This housing holds the greased reduction gears of a small rail carriage, 3,000 a year; measure x from the carriage's middle, y rearward and z up from the work plate. It seats two 12 x 28 x 8 axle bearings (y 16, z 37) and two 14 mm cross-shaft bushes (y 52, z 47.5), all against outer faces at x ±64, an upright shaft's 8 x 22 x 7 bearing at x -24, y 74.4, z 26 to 33, and a motor at x -2, z 70 with its flange at y 104, a 22 mm spigot and M4 screws at ±41 and ±9. A lid closes it at z 88, with M4 screws at x ±60.5, y -11.5 and 98.5, and 4 mm dowels at y 78; a 47.5 mm gear turns on the axle at x 32, one bearing takes up to 180 N, and the room is x ±67, y from -22 and z from 17, or from 8 in a 26 x 56 window below that gear.

All the shafts must keep their distances, so one casting holds every seat except the upright shaft's upper one, which the dowelled lid carries. A380 is die-cast with 5 mm side walls and 1.5 degrees of draft. The box opens upward: its core leaves that way, the gears drop in that way, and the axle and cross shaft then thread through the sides.

The floor lies at z 22. The 47.5 mm gear reaches down to z 13.25, so only there does a narrow sump drop to z 12 inside and z 9 outside. This passes through the window and leaves the gear 1.25 mm.

The side faces, motor face and lid face are machined, since drafted skin would not seat anything square. The axle seats are bored 0.01 mm under 28 to grip their bearings. The lower upright bearing slides into a plain 22 mm seat, so that the finished shaft can be lowered in.

The part in build123d (millimetres):

```python
"""Gear case."""

from collections import namedtuple
from math import atan, degrees, radians, sin, tan
from build123d import *

X, Y, Z = Vector(1, 0, 0), Vector(0, 1, 0), Vector(0, 0, 1)
SIDES = (1, -1)
CUT = Mode.SUBTRACT
ON_END = (Align.CENTER, Align.CENTER, Align.MIN)
DRAFT = 1.5
CORE_DRAFT = 1.2
STOCK = 0.5  # left on cast faces that are machined
BEARING_GRIP = 0.01
END_PLAY = 0.2
LEAD_IN = 0.4
COARSE = {3: 0.5, 4: 0.7, 5: 0.8, 6: 1, 8: 1.25, 12: 1.75}
Bore = namedtuple("Bore", "at along d depth kind pitch", defaults=("through", None))
Core = namedtuple("Core", "at out d depth face")
GROOVE_FLOOR = 2
Gear = namedtuple("Gear", "module teeth width shift backlash helix", defaults=(0, 0.1, 0))
Worm = namedtuple("Worm", "module pitch_d length")
FAST_WORM, SLOW_WORM = Worm(1, 14, 18), Worm(1.25, 16, 18)
FAST_WHEEL = Gear(1, 30, 10, 0, 0.12, degrees(atan(FAST_WORM.module / FAST_WORM.pitch_d)))
SLOW_WHEEL = Gear(1.25, 23, 10, 0, 0.12, degrees(atan(SLOW_WORM.module / SLOW_WORM.pitch_d)))
CLUTCH_GEAR = Gear(1.25, 24, 10)
WHEEL_D = 70
AXLE = Vector(0, 16, GROOVE_FLOOR + WHEEL_D / 2)
CROSS_SHAFT = AXLE + Vector(0, 36, 10.5)
WORM_SHAFT = CROSS_SHAFT + Vector(-24, (SLOW_WHEEL.module * SLOW_WHEEL.teeth + SLOW_WORM.pitch_d) / 2, 0)
MOTOR = Vector(WORM_SHAFT.X + (FAST_WHEEL.module * FAST_WHEEL.teeth + FAST_WORM.pitch_d) / 2, 104, 70)
MOTOR_SPIGOT = 22
MOTOR_SCREWS = [(side * 41, end * 9) for side in SIDES for end in SIDES]
CASE_W, CASE_FRONT, CASE_REAR, CASE_BOTTOM, CASE_FLOOR, CASE_TOP, CASE_WALL, CASE_FACE = 132, -17, 105, 18, 22, 88, 5, 64
SUMP_W, SUMP_L, SUMP_Z = 22, 52, 9
LID_SCREW_X = 60.5
DOWEL_D = 4
DOWEL_SUNK = 7
DOWEL_FIT = 0.02
LID_SCREWS = [(side * LID_SCREW_X, y) for y in (-11.5, 98.5) for side in SIDES]
LID_DOWELS = [(side * LID_SCREW_X, 78) for side in SIDES]
AXLE_BEARING, WORM_BEARING, LOW_BEARING_Z = (12, 28, 8), (8, 22, 7), 26
BUSH_D = 14
CLUTCH = Vector(30, 84, 0)
CLUTCH_SWING = 15
CRANK_R = 23
CRANK_PIN_D = 6
CLUTCH_THROW = 2 * CRANK_R * sin(radians(CLUTCH_SWING))
GEAR_X = CLUTCH.X - CLUTCH_THROW / 2 + (CRANK_PIN_D + END_PLAY + CLUTCH_GEAR.width) / 2


def place(at, along=Z, x=None):
    """A location whose z axis points along the given way."""
    return Plane(origin=at, x_dir=x, z_dir=along).location


def rod(at, along, d, length, draft=0, mode=Mode.ADD):
    """A round boss or pin that narrows away from its root by the draft."""
    with Locations(place(at, along)):
        if draft:
            Cone(d / 2, d / 2 - length * tan(radians(draft)), length, align=ON_END, mode=mode)
        else:
            Cylinder(d / 2, length, align=ON_END, mode=mode)


def prism(plane, outline, length, draft=0, both=False, corner=0, mode=Mode.ADD):
    """An outline extruded from a plane."""
    with BuildSketch(plane) as section:
        Polygon(*outline, align=None)
        if corner:
            fillet(section.vertices(), corner)
    for way in SIDES if both else (1,):
        face = section.sketch.face()
        ahead = face.normal_at().dot(plane.z_dir) * way * length > 0
        extrude(face if ahead else -face, abs(length), taper=draft, mode=mode)


def oblong(x0, x1, y0, y1):
    return [(x0, y0), (x1, y0), (x1, y1), (x0, y1)]


def pad(width, front, rear, z0, z1, corner, draft=DRAFT, x=0, mode=Mode.ADD):
    """A block with round corners that narrows from z0 toward z1."""
    prism(Plane.XY.offset(z0), oblong(x - width / 2, x + width / 2, front, rear), z1 - z0, draft, corner=corner, mode=mode)


def pitch_of(bore):
    return bore.pitch or COARSE[bore.d]


def pilot_of(bore):
    """Diameter and depth of the drill under a blind thread or a dowel's reamer."""
    if bore.kind == "dowel":
        return round(bore.d - 0.2, 1), bore.depth + 2
    return bore.d - pitch_of(bore), bore.depth + 3 * pitch_of(bore)


def drill(bores):
    for bore in bores:
        rod(bore.at, bore.along, bore.d, bore.depth, mode=CUT)
        if bore.kind in ("seat", "ream", "dowel"):
            rod(bore.at, bore.along, bore.d + 2 * LEAD_IN, 2 * LEAD_IN, 45, CUT)
        if bore.kind == "sunk":
            rod(bore.at, bore.along, 2 * bore.d, 0.75 * bore.d, 45, CUT)
        if bore.kind in ("blind", "tap", "dowel"):
            d, depth = (bore.d, bore.depth) if bore.kind == "blind" else pilot_of(bore)
            rod(bore.at, bore.along, d, depth, mode=CUT)
            with Locations(place(Vector(bore.at) + bore.along * depth, bore.along)):
                Cone(d / 2, 0, 0.3 * d, align=ON_END, mode=CUT)


def core_out(cores):
    for core in cores:
        rod(core.at, -core.out, core.d, core.depth, CORE_DRAFT, CUT)


CASE_TOP_BORES = [
    *[Bore((x, y, CASE_TOP), -Z, 4, 9, "tap") for x, y in LID_SCREWS],
    Bore((WORM_SHAFT.X, WORM_SHAFT.Y, LOW_BEARING_Z + WORM_BEARING[2]), -Z, WORM_BEARING[1], WORM_BEARING[2], "seat"),  # H7: the outer ring slides in
    *[Bore((x, y, CASE_TOP), -Z, DOWEL_D - DOWEL_FIT, DOWEL_SUNK, "dowel") for x, y in LID_DOWELS],
]
CASE_REAR_BORES = [Bore(MOTOR, -Y, MOTOR_SPIGOT, 9, "seat"), *[Bore(MOTOR + Vector(x, 0, z), -Y, 4, 9, "tap through") for x, z in MOTOR_SCREWS]]
CASE_CORES = [Core(AXLE + X * side * CASE_W / 2, X * side, 24, 14, 24) for side in SIDES]


def case_side_bores(side):
    face, inward = X * side * CASE_FACE, X * -side
    return [
        Bore(AXLE + face - inward * 2, inward, 34, 2, "flat"),
        Bore(CROSS_SHAFT + face - inward * 2, inward, 22, 2, "flat"),
        Bore(AXLE + face, inward, AXLE_BEARING[1] - BEARING_GRIP, AXLE_BEARING[2], "seat"),
        Bore(CROSS_SHAFT + face, inward, BUSH_D, 8, "ream"),
    ]


def case_room(top):
    with BuildPart() as room:
        pad(CASE_W - 2 * CASE_WALL, CASE_FRONT + CASE_WALL, CASE_REAR - 7.5, top, CASE_FLOOR, 4)
        pad(SUMP_W - 6, AXLE.Y - SUMP_L / 2 + 3, AXLE.Y + SUMP_L / 2 - 3, CASE_FLOOR, SUMP_Z + 3, 3, 3, GEAR_X)
        for side in SIDES:
            pad(20, AXLE.Y - 19, AXLE.Y + 19, CASE_FLOOR, AXLE.Z + 18, 3, x=side * 64.5, mode=CUT)
            pad(20, AXLE.Y + 10, CROSS_SHAFT.Y + 13, CASE_FLOOR, CROSS_SHAFT.Z + 12, 3, x=side * 67, mode=CUT)
        for x, y in LID_SCREWS + LID_DOWELS:
            rod((x, y, top), -Z, 8.5, top - CASE_FLOOR, -DRAFT, CUT)
        rod((WORM_SHAFT.X, WORM_SHAFT.Y, LOW_BEARING_Z + WORM_BEARING[2]), -Z, 29, 11, -3, CUT)
        rod((WORM_SHAFT.X, WORM_SHAFT.Y, LOW_BEARING_Z + WORM_BEARING[2]), -Z, WORM_BEARING[1] - 0.5, WORM_BEARING[2], 1.8)
        rod((WORM_SHAFT.X, WORM_SHAFT.Y, LOW_BEARING_Z), -Z, 18, LOW_BEARING_Z - CASE_FLOOR, 3)
    return room.part


def cast_gear_case():
    with BuildPart() as case:
        pad(CASE_W, CASE_FRONT, CASE_REAR, CASE_TOP + STOCK, CASE_BOTTOM, 8)
        fillet(case.edges().group_by(Axis.Z)[0], 1.5)
        pad(SUMP_W, AXLE.Y - SUMP_L / 2, AXLE.Y + SUMP_L / 2, CASE_BOTTOM, SUMP_Z, 6, 3, GEAR_X)
        add(case_room(CASE_TOP + STOCK), mode=CUT)
        core_out(CASE_CORES)
    return case.part


with BuildPart() as case:
    add(cast_gear_case())
    split(bisect_by=Plane.XY.offset(CASE_TOP), keep=Keep.BOTTOM)
    split(bisect_by=Plane.XZ.offset(-MOTOR.Y), keep=Keep.TOP)
    drill(CASE_TOP_BORES + CASE_REAR_BORES + case_side_bores(1) + case_side_bores(-1))

result = case.part
```
